- Job: closes the top of a transport robot's operator tower, and carries its antennas and two touch keys.
- Datum: the shell's rear edge, its middle plane, and the height of its upper edge at the rear.
- Shell: 3 mm thick, 256 mm wide, 111 mm deep, front corners R18, open at the back. Its upper edge is level for 39 mm, then falls to 45 mm lower at the front, with an R40 knee.
- A 4 mm panel closes the shell's rear, up to the datum height.
- Two upright rod antennas and one blanking stud, each with a 6.35 mm thread 12 mm long and a nut. The antennas should stand far apart.
- Two keys, 66 mm wide and 46 mm long, on 22 mm barrels, facing a person who stands in front.
- Fixed to the shell for good; black; indoors; finger loads only.
- 100 a year.

A hollow cap with a sloping front, rounded edges and a spigot that follows a bent edge is costly to mill, and a mould does not pay at 100 pieces. Printed PA12 with 3 mm walls gives it in one piece, painted black.

The top is flat, 24 mm above the shell's rear edge, and holds the antennas upright, 104 mm either side of the middle. From 55 mm forward it falls at 32°, parallel to the shell's front edge, and so turns the keys toward the user. That slope is 66 mm long and takes the 46 mm keys, which sit 80 mm either side of the middle in 22.3 mm holes.

A 2.5 mm spigot reaches 10 mm down inside the shell as the glue lap. It begins 4.3 mm ahead of the rear edge, because the back panel fills the first 4 mm. Above the shell a 0.3 mm gap keeps the joint from riding on its edge.

The spigot's outer faces stand 0.5 mm inside the shell at both sides and the front, so it is 249 mm wide where the shell is 250 mm inside. A spigot of the full 250 mm would leave no room for glue, nor for a print that can come out 0.3 %, or 0.75 mm, too wide. At 249 mm even such a print goes in, with 0.25 mm left for glue, or about 0.1 mm a side.

The model, in CadQuery:

```python
"""Tower cap. x is forward, y is the robot's left, z is up. The origin is on the floor between the robot's drive wheels; the brief's datum lies at x = 295, y = 0, z = 1115."""

import math
import cadquery as cq

SIDES = (-1, 1)  # right and left
HALF_L = 410
SKIN = 3
FIT = 0.3
GLUE = 0.5  # between spigot and shell, for the glue and the print's tolerance
BUTTON_HOLE = 22.3
HOOD_X = 292
TOWER_X, TOWER_FRONT, TOWER_HALF, TOWER_R = 295, 406, 128, 18
SHELL_FOOT, SHELL_TOP, SHELL_BROW, SHELL_KNEE, KNEE_R = (359, 328), 1115, 1070, 334, 40  # lower edge at rear and front; upper edge at rear and front
LIP = 10
CAP_TOP, CAP_KNEE, CAP_NOSE, CAP_R = 1139, 350, 1104, 5
PAD_Y = 80
ANTENNA_X = 335
ANTENNA_Y = 104
ANTENNA_HOLE = 6.5
CAP_STUD_X = 312
BACK_T = 4
SPINE_X = TOWER_X + BACK_T


def side_profile(points, half, knee, radius):
    """A profile in x and z, extruded to half on either side, with the corner at knee rounded."""
    return (
        cq.Workplane("XZ", origin=(0, half, 0))
        .polyline(points).close()
        .extrude(2 * half)
        .edges(cq.selectors.NearestToPointSelector((knee[0], 0, knee[1])))
        .fillet(radius)
    )


def tower_body(inset, z0, z1, rear=TOWER_X):
    front, half, r = TOWER_FRONT - inset, TOWER_HALF - inset, TOWER_R - inset
    return (
        cq.Workplane("XY", origin=(rear, 0, z0))
        .box(front - rear, 2 * half, z1 - z0, centered=(False, True, False))
        .edges("|Z and >X")
        .fillet(r)
    )


CAP_SLOPE = (CAP_TOP - CAP_NOSE) / (TOWER_FRONT - CAP_KNEE)


def cap_body(inset):
    angle = math.atan(CAP_SLOPE)
    knee = (CAP_KNEE - inset * math.tan(angle / 2), CAP_TOP - inset)
    points = [
        (TOWER_X - LIP, SHELL_BROW - 3 * LIP),
        (TOWER_FRONT + LIP, SHELL_BROW - 3 * LIP),
        (TOWER_FRONT + LIP, CAP_NOSE - LIP * CAP_SLOPE - inset / math.cos(angle)),
        knee,
        (TOWER_X - LIP, CAP_TOP - inset),
    ]
    body = side_profile(points, TOWER_HALF + LIP, knee, 14 - inset).intersect(
        tower_body(inset, SHELL_BROW - 2 * LIP - inset, CAP_TOP + LIP, TOWER_X + inset)
    )
    if not inset:
        # the rim of the top, open at the rear
        body = (
            body.edges()
            .filter(lambda e: e.Center().z > CAP_NOSE - 1 and (abs(e.Center().y) > 1 or e.Center().x > TOWER_FRONT - 1))
            .fillet(CAP_R)
        )
    return body


def above_shell(lift):
    knee = (SHELL_KNEE, SHELL_TOP + lift)
    edge = [(HOOD_X, SHELL_TOP + lift), knee, (TOWER_FRONT, SHELL_BROW + lift), (HALF_L, SHELL_BROW + lift)]
    return side_profile([*edge, (HALF_L, CAP_TOP + LIP), (HOOD_X, CAP_TOP + LIP)], TOWER_HALF + 20, knee, KNEE_R)


spigot = (
    tower_body(SKIN + GLUE, SHELL_FOOT[1], CAP_TOP, SPINE_X + FIT)
    .intersect(above_shell(-LIP))
    .cut(tower_body(2 * SKIN, SHELL_FOOT[1], CAP_TOP))
    .cut(above_shell(SKIN))
)

rim = (
    tower_body(0, SHELL_FOOT[1], CAP_TOP)
    .cut(tower_body(2 * SKIN, SHELL_FOOT[1], CAP_TOP))
    .cut(above_shell(2 * SKIN))
)

stud_holes = (
    cq.Workplane("XY", origin=(0, 0, CAP_TOP))
    .pushPoints([(ANTENNA_X, s * ANTENNA_Y) for s in SIDES] + [(CAP_STUD_X, 0)])
    .circle(ANTENNA_HOLE / 2)
    .extrude(-SKIN)
)

middle = (CAP_KNEE + TOWER_FRONT) / 2 - 1
pad_plane = cq.Plane(
    origin=(middle, 0, CAP_TOP - (middle - CAP_KNEE) * CAP_SLOPE),
    xDir=(1, 0, -CAP_SLOPE),
    normal=(CAP_SLOPE, 0, 1),
)
button_holes = (
    cq.Workplane(pad_plane)
    .workplane(offset=-1.5 * SKIN)
    .pushPoints([(0, s * PAD_Y) for s in SIDES])
    .circle(BUTTON_HOLE / 2)
    .extrude(3 * SKIN)
)

cap = (
    cap_body(0)
    .cut(cap_body(SKIN).cut(rim))
    .intersect(above_shell(FIT))
    .union(spigot)
    .cut(stud_holes)
    .cut(button_holes)
)

result = cap
```
